- Closes the back of a robot's base and carries its two cable connectors.
- Datum: centre of the base's opening, seen from behind; x right, y up, mm.
- Base: opening 172 × 128 in a flat face 206 to 214 wide and 166 high; M6 threads at (±96, ±73) and (0, ±73); a soft gasket between.
- Connectors: two bulkhead housings, size 16B, upright. Each needs a 35 × 86 cut-out and M4 screws on 32 × 103; its flange is 43 × 113.
- An earth stud, 10 across, stands on the inner side within the opening.
- Heavy plugs are pulled and latched by hand. IP65, hosed daily.
- Yearly need: 300.

Everything here lies in one plane, so a laser-cut plate does it. Steel lets the earth stud be welded on before painting.

The plate is 210 × 164 × 5 mm, which covers the opening with about 18 mm to spare all round for gasket and screws. The 5 mm stops it bowing between screws, which would open the gasket, and gives the M4 threads more than one diameter of depth. So the connectors need no nuts inside a closed box.

I set the connectors at x −12 and 52. Their flanges are then 21 mm apart, room enough for fingers, and the left side stays free for the earth stud. All of their cut-outs and screws fall inside the base's opening. The six M6 clearance holes are cut with the outline; only the eight M4 holes need a second operation.

CAD program (build123d, mm):

```python
"""Connector plate."""

import math
from typing import NamedTuple
from build123d import *

def facing(way, x=0.0, y=0.0, z=0.0):
    """The plane through a point that looks along an axis; on upright planes v points up."""
    normal, across = {"+X": ((1, 0, 0), (0, 1, 0)), "-X": ((-1, 0, 0), (0, -1, 0)), "+Y": ((0, 1, 0), (-1, 0, 0)),
                      "-Y": ((0, -1, 0), (1, 0, 0)), "+Z": ((0, 0, 1), (1, 0, 0)), "-Z": ((0, 0, -1), (1, 0, 0))}[way]
    return Plane((x, y, z), across, normal)


def top(z):
    return facing("+Z", z=z)


def corners(width, height, u=0.0, v=0.0):
    return [(u + a * width / 2, v + b * height / 2) for a, b in ((1, -1), (1, 1), (-1, 1), (-1, -1))]


def oblong(width, height, radius, u=0.0, v=0.0):
    """A rounded rectangle as an outline: the circles (u, v, r) that a band runs round, anticlockwise."""
    return [(*p, radius) for p in corners(width - 2 * radius, height - 2 * radius, u, v)]


CENTRE = [(0, 0)]
PITCH = {3: 0.5, 4: 0.7, 5: 0.8, 6: 1.0, 8: 1.25, 10: 1.5, 12: 1.75, 14: 2.0, 16: 2.0}
CLEARANCE = {3: 3.4, 4: 4.5, 5: 5.5, 6: 6.6, 8: 9.0, 10: 11.0, 12: 13.5, 14: 15.5, 16: 18.0}
DRILL_POINT = 140


class Holes(NamedTuple):
    """Holes that enter at a plane. sink: counterbore (d, depth); above: metal that stands over the plane; passage: how far the drill goes on."""
    plane: Plane
    spots: list
    d: float
    depth: float
    kind: str = "plain"  # plain, tapped or reamed
    through: bool = True
    sink: tuple = None
    above: float = 0.0
    pitch: float = None
    passage: float = 0.0

    @property
    def lead(self):
        return self.pitch or PITCH[self.d]

    @property
    def drill(self):
        return {"plain": lambda: self.d, "tapped": lambda: round(self.d - self.lead + 0.001, 1), "reamed": lambda: round(self.d - (0.2 if self.d < 13 else 0.5), 1)}[self.kind]()

    @property
    def drilled(self):
        return self.passage or self.depth + (0 if self.through or self.kind == "plain" else 3 * self.lead if self.kind == "tapped" else 1.5)


class Bore(NamedTuple):
    """A round seat or face under a plane. inner: what is open already; fit: an H7 seat with a lead-in."""
    plane: Plane
    d: float
    depth: float
    above: float = 0.0
    inner: float = 0.0
    fit: bool = False
    spots: list = CENTRE


class Pocket(NamedTuple):
    """A milled oblong about its plane's origin."""
    plane: Plane
    width: float
    height: float
    radius: float
    depth: float
    above: float = 0.0


class Faced(NamedTuple):
    """A face that is milled right across."""
    plane: Plane
    width: float
    height: float
    above: float


class BackFaced(NamedTuple):
    """The back of a flange, cut from the side; the plane looks away from the flange."""
    plane: Plane
    d: float
    inner: float
    above: float


def tapped(plane, spots, size, depth, through=False, **more):
    return Holes(plane, spots, size, depth, "tapped", through, **more)


LEAD_IN = 0.8
EDGE = 0.5  # chamfer on turned corners
CONNECTOR_PLATE = (210, 164, 5)
CONNECTOR_PLATE_SPOTS = [*corners(192, 146), (0, 73), (0, -73)]
CONNECTORS = [(-12, 0), (52, 0)]  # size 16B: cut-out 35 x 86, holes 32 x 103
CONNECTOR_CUTOUT, CONNECTOR_HOLES = (35, 86), (32, 103)
CONNECTOR_SPOTS = [p for at in CONNECTORS for p in corners(*CONNECTOR_HOLES, *at)]


def tangents(outline):
    """For each circle of an outline: where the band comes onto it, the middle of its arc, and where it leaves. A negative radius makes a hollow."""
    normals = []
    for (u, v, r), (p, q, s) in zip(outline, outline[1:] + outline[:1]):
        normals.append(math.atan2(q - v, p - u) - math.acos((r - s) / math.hypot(p - u, q - v)))
    arcs = []
    for (u, v, r), a, b in zip(outline, normals[-1:] + normals, normals):
        arcs.append([(u + r * math.cos(t), v + r * math.sin(t)) for t in (a, a + (b - a) % math.copysign(math.tau, r) / 2, b)])
    return arcs


def band(outline, plane=Plane.XY):
    """The sketch inside a band that runs round the circles."""
    with BuildSketch(plane) as sketch:
        if len(outline) == 1:
            with Locations(outline[0][:2]):
                Circle(outline[0][2])
        else:
            arcs = tangents(outline)
            with BuildLine():
                for arc, following in zip(arcs, arcs[1:] + arcs[:1]):
                    ThreePointArc(*arc)
                    Line(arc[2], following[0])
            make_face()
    return sketch.sketch


def broken(profile, edge=EDGE):
    """A closed profile of (diameter, z), anticlockwise, with its square outer corners chamfered."""
    points = []
    for before, (d, z), after in zip(profile[-1:] + profile, profile, profile[1:] + profile[:1]):
        come, go = ((d - before[0]) / 2, z - before[1]), ((after[0] - d) / 2, after[1] - z)
        a, b = math.hypot(*come), math.hypot(*go)
        if d > 0 and min(a, b) > 2 * edge + 0.1 and come[0] * go[1] - come[1] * go[0] > 0.99 * a * b:
            points += [(d - 2 * edge * come[0] / a, z - edge * come[1] / a), (d + 2 * edge * go[0] / b, z + edge * go[1] / b)]
        else:
            points.append((d, z))
    return points


def turned(profile, plane=Plane.XY, edge=EDGE):
    """A profile of (diameter, z), revolved about the plane's normal."""
    with BuildPart() as solid:
        with BuildSketch(Plane(plane.origin, plane.x_dir, -plane.y_dir)):
            Polygon(*[(d / 2, z) for d, z in (broken(profile, edge) if edge else profile)], align=None)
        revolve(axis=Axis(plane.origin, plane.z_dir))
    return solid.part


def steps(*rows, bore=0):
    """The profile of a stepped shaft from rows of (diameter, from, to)."""
    return [(bore, rows[0][1]), *[p for d, a, b in rows for p in ((d, a), (d, b))], (bore, rows[-1][2])]


def slab(plane, outline, start, end):
    with BuildPart() as solid:
        extrude(band(outline, plane.offset(start)), amount=end - start, dir=plane.z_dir)
    return solid.part


def room_of(cut):
    """The solids that a machined feature takes away."""
    if isinstance(cut, Faced):
        return [slab(cut.plane, oblong(cut.width, cut.height, 1), 0, cut.above)]
    if isinstance(cut, Pocket):
        return [slab(cut.plane, oblong(cut.width, cut.height, cut.radius), -cut.depth, cut.above + 0.01)]
    if isinstance(cut, BackFaced):
        return [turned(steps((cut.d, 0, cut.above), bore=cut.inner), cut.plane, 0)]
    over = cut.above + 0.01
    if isinstance(cut, Bore):
        mouth = [(cut.d, -LEAD_IN), (cut.d + 2 * LEAD_IN, 0), (cut.d + 2 * LEAD_IN, over)] if cut.fit else [(cut.d, over)]
        profile = [(0, -cut.depth), (cut.d, -cut.depth), *mouth, (0, over)]
    else:
        point = cut.drill / 2 / math.tan(math.radians(DRILL_POINT / 2))
        profile = [(0, -cut.depth - 0.01), (cut.d, -cut.depth - 0.01)] if cut.through else [(0, -cut.drilled - point), (cut.drill, -cut.drilled)]
        profile += [(cut.drill, -cut.depth), (cut.d, -cut.depth)] if cut.drill != cut.d and not cut.through else []
        profile += [(cut.d, -cut.sink[1]), (cut.sink[0], -cut.sink[1]), (cut.sink[0], over)] if cut.sink else [(cut.d, over)]
        profile.append((0, over))
    tool = turned(profile, edge=0)
    return [tool.moved(Location(cut.plane) * Pos(*spot)) for spot in cut.spots]


def machine(cuts):
    """Takes machined features out of the part that is being built."""
    if cuts:
        add([solid for cut in cuts for solid in room_of(cut)], mode=Mode.SUBTRACT)


class Blank(NamedTuple):
    """A flat piece: its outline, the windows cut with it, and the holes that are drilled afterwards."""
    outline: list
    thickness: float
    windows: list = ()
    holes: list = ()


def eyes(spots, d):
    return [[(u, v, d / 2)] for u, v in spots]


CONNECTOR_BLANK = Blank(oblong(*CONNECTOR_PLATE[:2], 5), CONNECTOR_PLATE[2],
                        [*[oblong(*CONNECTOR_CUTOUT, 3, *at) for at in CONNECTORS], *eyes(CONNECTOR_PLATE_SPOTS, CLEARANCE[6])],
                        [tapped(top(CONNECTOR_PLATE[2]), CONNECTOR_SPOTS, 4, CONNECTOR_PLATE[2], True)])
blank = CONNECTOR_BLANK

with BuildPart() as part:
    extrude(band(blank.outline), amount=blank.thickness)
    for window in blank.windows:
        extrude(band(window), amount=blank.thickness, mode=Mode.SUBTRACT)
    machine(blank.holes)

result = part.part
```
